Background: on a palletizing robot, a rod runs above the forearm and keeps the wrist level. Its weight hangs far out, where every kilogram costs motor torque.

- Distance between pivots: 1,400 mm.
- Each end carries two tapered roller bearings, 35 x 62 x 18, with their outer rings' inner faces 9 mm either side of the rod's middle plane, and a 62 mm lip seal on one side. A cover with eight M6 on an 80 mm circle closes the other. The ends are 80 mm wide.
- The covers are on opposite sides at the two ends: on the robot's right at the rear, on its left at the front.
- Load: 12 kN, pull or push.
- With the forearm at its lowest, the rod's centre line passes 210 mm from the axis of a barrel of 182 mm radius. The nearest point is 323 mm from the rear pivot. Keep 3 mm clear.
- A stop pin meets the round outside of the rear end, 51 mm from its pivot.
- 300 a year.

Push decides the section, since a long rod buckles before it crushes. Weight matters, so I choose A356 aluminium, sand-cast, with machined eyes.

The rod is an I-section 54 mm deep and 44 mm wide, with 8 mm flanges and a 12 mm web. Sideways, where it is weaker, it has about 95,000 mm⁴ at its thinnest place, with the casting's draft taken off. Pinned over 1,400 mm it would buckle at π² x 72,000 x 95,000 / 1,400² = 34 kN, about three times the load. Four cross ribs tie the flanges together.

A straight underside would pass the barrel with 210 - 182 - 27 = 1 mm. A shallow hollow, 3 mm deep, 323 mm from the rear pivot makes the room without thinning the whole rod.

The eyes are 102 mm across, as the stop needs, which leaves about 20 mm of wall round the bearings. Each has a seat 31 mm deep from both sides, with an 18 mm shoulder between.

CAD program (CadQuery, mm):

```python
"""Tie rod."""

import math
import cadquery as cq

PITCH = {3: 0.5, 4: 0.7, 5: 0.8, 6: 1, 8: 1.25, 10: 1.5, 12: 1.75, 16: 2, 20: 2.5}  # ISO 261
DRILL_POINT = 118


def polar(r, angle, y=0):
    """A point in the arm's plane, at an angle above the way forward."""
    return cq.Vector(r * math.cos(math.radians(angle)), y, r * math.sin(math.radians(angle)))


def tapped(d, full):
    """The cutter of a tapped hole, down from the origin."""
    pitch = PITCH[d]
    core, depth = (d - pitch) / 2, full + 3 * pitch
    tip = depth + core / math.tan(math.radians(DRILL_POINT / 2))
    return (
        cq.Workplane("XZ")
        .polyline([(0, 0), (d / 2, 0), (d / 2, -full), (core, -full), (core, -depth), (0, -tip)])
        .close()
        .revolve(360, (0, 0), (0, 1))
        .val()
    )


FORE_L = 1400
FRONT_LEG = polar(385, 30)
DIP = 117
DRAFT = 2
CLAMP_HOLE = 8
LINK_BEARING = (35, 62, 18, 16)
HOUSING_FIT = 0.03
EYE_D = 102
EYE_W = 80
EYE_SEAT = 31
CAP_CIRCLE = 80
CAP_SCREWS = 8
CAP_M = 6


def eye_bore(lead=1):
    """Two bearing seats with a shoulder between them in each eye of a link."""
    r, shoulder = (LINK_BEARING[1] - HOUSING_FIT) / 2, (LINK_BEARING[1] - 7) / 2
    end, step = EYE_W / 2, EYE_W / 2 - EYE_SEAT
    return (
        cq.Workplane("XY")
        .polyline([
            (0, -end), (r + lead, -end), (r, lead - end), (r, -step), (shoulder, -step),
            (shoulder, step), (r, step), (r, end - lead), (r + lead, end), (0, end),
        ])
        .close()
        .revolve(360, (0, 0), (0, 1))
    )


TIE_DEPTH, TIE_W, TIE_FLANGE, TIE_WEB, TIE_BAYS, TIE_RIB, TIE_END = 54, 44, 8, 12, 5, 30, 85
TIE_HOLLOW = (-FRONT_LEG.dot(polar(1, -DIP)), 200, 3)


def tie_rod_casting():
    """One half, drafted from the parting at y = 0, and its mirror image."""
    bay = FORE_L / TIE_BAYS
    half = (
        cq.Workplane("XZ")
        .center(FORE_L / 2, 0)
        .rect(FORE_L, TIE_DEPTH)
        .extrude(TIE_W / 2, taper=DRAFT)
        .faces("<Y").edges().fillet(3)
    )

    x, r, deep = TIE_HOLLOW
    half = half.cut(
        cq.Workplane("XZ")
        .center(x, deep - r - TIE_DEPTH / 2)
        .circle(r)
        .extrude(TIE_W, taper=-DRAFT)
    )

    for k in range(TIE_BAYS):
        x0, x1 = max(k * bay + TIE_RIB / 2, TIE_END), min((k + 1) * bay - TIE_RIB / 2, FORE_L - TIE_END)
        face = cq.Plane(origin=((x0 + x1) / 2, -TIE_W / 2, 0), xDir=(1, 0, 0), normal=(0, 1, 0))
        pocket = (
            cq.Workplane(face)
            .placeSketch(cq.Sketch().rect(x1 - x0, TIE_DEPTH - 2 * TIE_FLANGE).vertices().fillet(10))
            .extrude((TIE_W - TIE_WEB) / 2, taper=5)
            .faces(">Y").edges().fillet(4)
        )
        half = half.cut(pocket)

    eyes = (
        cq.Workplane("XZ")
        .pushPoints([(0, 0), (FORE_L, 0)])
        .circle(EYE_D / 2)
        .extrude(EYE_W / 2, taper=DRAFT)
    )
    return half.union(eyes).mirror("XZ", union=True)


rod = tie_rod_casting()

# Clamp holes through the ribs
rod = (
    rod.copyWorkplane(cq.Workplane("XZ", origin=(0, -TIE_W / 2, 0)))
    .pushPoints([(k * FORE_L / TIE_BAYS, 0) for k in range(1, TIE_BAYS)])
    .hole(CLAMP_HOLE)
)

# Bearing seats
bore = eye_bore()
rod = rod.cut(bore).cut(bore.translate((FORE_L, 0, 0)))

# Cap screws, on opposite sides of the two eyes
tap = tapped(CAP_M, 15)
taps = (
    cq.Workplane("XZ", origin=(0, -EYE_W / 2, 0))
    .polarArray(CAP_CIRCLE / 2, 0, 360, CAP_SCREWS)
    .eachpoint(lambda loc: tap.moved(loc), useLocalCoordinates=True)
)
rod = rod.cut(taps).cut(taps.rotate((FORE_L / 2, 0, 0), (FORE_L / 2, 0, 1), 180))

result = rod
```
